This shaft brings a motor's torque into a planetary stage, and its tip is also the rotor's front support. Distances are from the tip.

- 0 to 3 mm: ball bearing, 6 mm bore, 10 mm outside. It must slide on.
- 3.85 to 11.85 mm: three planets with 34 teeth, module 0.5, 20°, profile shift +0.5, 11.9 mm from the axis. The ring gear has 81 teeth and the ratio is 7.75.
- 12.2 to 13.3 mm: a fixed-size eye of 7.7 mm, through which the part enters.
- 13.7 to 18.4 mm: the rotor's aluminium hub. Its bore is 5.3 mm, with twelve tooth-shaped grooves out to 6.00 mm, for a press fit.

It carries 2.2 N m for 1 s and 0.77 N m steadily, at up to 2,440 rpm, in grease. The yearly need is 10,000.

A ratio of 7.75 with an 81-tooth ring gives 81 / 6.75 = 12 teeth. Their profile shift of 0.4 strengthens the roots of so small a gear and suits the 11.9 mm centre distance.

I hob the teeth along the whole 18.4 mm, so the cutter needs no run-out. Grinding them down then makes the two ends: a 5.98 mm journal, 3 mm long, and a 6.02 mm spline, 4.7 mm long. The spline presses into the hub's grooves with 0.02 mm of interference.

Between them the tip diameter is 7.3 mm, which passes the eye with 0.2 mm a side. The front ends of the teeth are chamfered to find the planets.

At the peak each mesh carries 2.2 / 3 / 0.0031 = about 235 N. The root stress is 235 / (8 x 0.5 x 0.35) = about 170 MPa, and the 5.15 mm core sees 82 MPa in torsion. Case-hardened 16MnCr5 bears both and resists wear.

CAD program (build123d, mm):

```python
"""Sun gear. The teeth run from end to end; ground down, they are the journal at the tip and the spline in the hub."""

import math
from build123d import *

EDGE = 0.3  # lead-in and edge break
BOND_PLAY = 0.02  # play of a seat that retaining compound holds
SUN_BEARING = (6, 10, 3)  # MR106-ZZ
MODULE, PRESSURE_ANGLE, BACKLASH = 0.5, 20, 0.02
SUN_TEETH = 12
SUN_SHIFT = 0.4
SUN_TIP_D = 7.3
SUN_Z = 3.5  # the tip's distance from the actuator's mounting face, from which HUB_Z is measured too; the solid starts at its tip
HUB_Z = 17.2
COLLAR_L = 0.4
WEB_AT = 2.8
WEB_T = 1.5
SPLINE_D = 6
SPLINE_L = WEB_AT + WEB_T + COLLAR_L
SPLINE_FIT = 0.02
SUN_L = HUB_Z + SPLINE_L - SUN_Z


def polar(r, degrees):
    return r * math.cos(math.radians(degrees)), r * math.sin(math.radians(degrees))


def half_section(points):
    """A half section through (diameter, z) corners, to revolve about the axis."""
    with BuildSketch(Plane.XZ, mode=Mode.PRIVATE) as section:
        with BuildLine():
            Polyline([(d / 2, z) for d, z in points], close=True)
        make_face()
    return section.sketch


def root_d(teeth, shift):
    return MODULE * (teeth + 2 * shift - 2.5)


def tooth_flanks(teeth, shift, inner_d, outer_d, thinning):
    """Points on the rising and the falling involute of each tooth; the first tooth points along +x."""
    involute = lambda a: math.tan(a) - a
    alpha = math.radians(PRESSURE_ANGLE)
    base = MODULE * teeth / 2 * math.cos(alpha)
    at_base = (math.pi / 2 + 2 * shift * math.tan(alpha) - thinning / MODULE) / teeth + involute(alpha)
    radii = [(inner_d + (outer_d - inner_d) * k / 4) / 2 for k in range(5)]
    flank = [(r, math.degrees(at_base - involute(math.acos(min(base / r, 1))))) for r in radii]
    return [[polar(r, 360 * k / teeth + side * half) for r, half in flank[::-side]] for k in range(teeth) for side in (-1, 1)]


def toothed(flanks, z=0.0):
    """The outline of a gear or spline: its flanks, joined by tip and root arcs."""
    with BuildSketch(Plane.XY.offset(z), mode=Mode.PRIVATE) as sketch:
        rising, falling, following = flanks[:3]
        with BuildLine(mode=Mode.PRIVATE) as tooth:
            for flank, end in ((rising, falling[0]), (falling, following[0])):
                Spline(flank)
                RadiusArc(flank[-1], end, -math.hypot(*end))
        with BuildLine():
            add([edge.rotate(Axis.Z, 360 * k / len(flanks)) for k in range(0, len(flanks), 2) for edge in tooth.edges()])
        make_face()
    return sketch.sketch


journal, spline, shoulder, teeth_end = SUN_BEARING[0] - BOND_PLAY, SPLINE_D + SPLINE_FIT, SUN_BEARING[2], SUN_L - SPLINE_L
with BuildPart() as sun:
    extrude(toothed(tooth_flanks(SUN_TEETH, SUN_SHIFT, root_d(SUN_TEETH, SUN_SHIFT), SUN_TIP_D, BACKLASH)), SUN_L)
    revolve(half_section([(journal - 2 * EDGE, 0), (journal, EDGE), (journal, shoulder), (SUN_TIP_D - 2 * EDGE, shoulder),
                          (SUN_TIP_D + 2 * EDGE, shoulder + 2 * EDGE), (SUN_TIP_D + 2 * EDGE, 0)]), Axis.Z, mode=Mode.SUBTRACT)
    revolve(half_section([(spline - 2 * EDGE, SUN_L), (spline, SUN_L - EDGE), (spline, teeth_end), (2 * spline, teeth_end),
                          (2 * spline, SUN_L)]), Axis.Z, mode=Mode.SUBTRACT)

result = sun.part
```
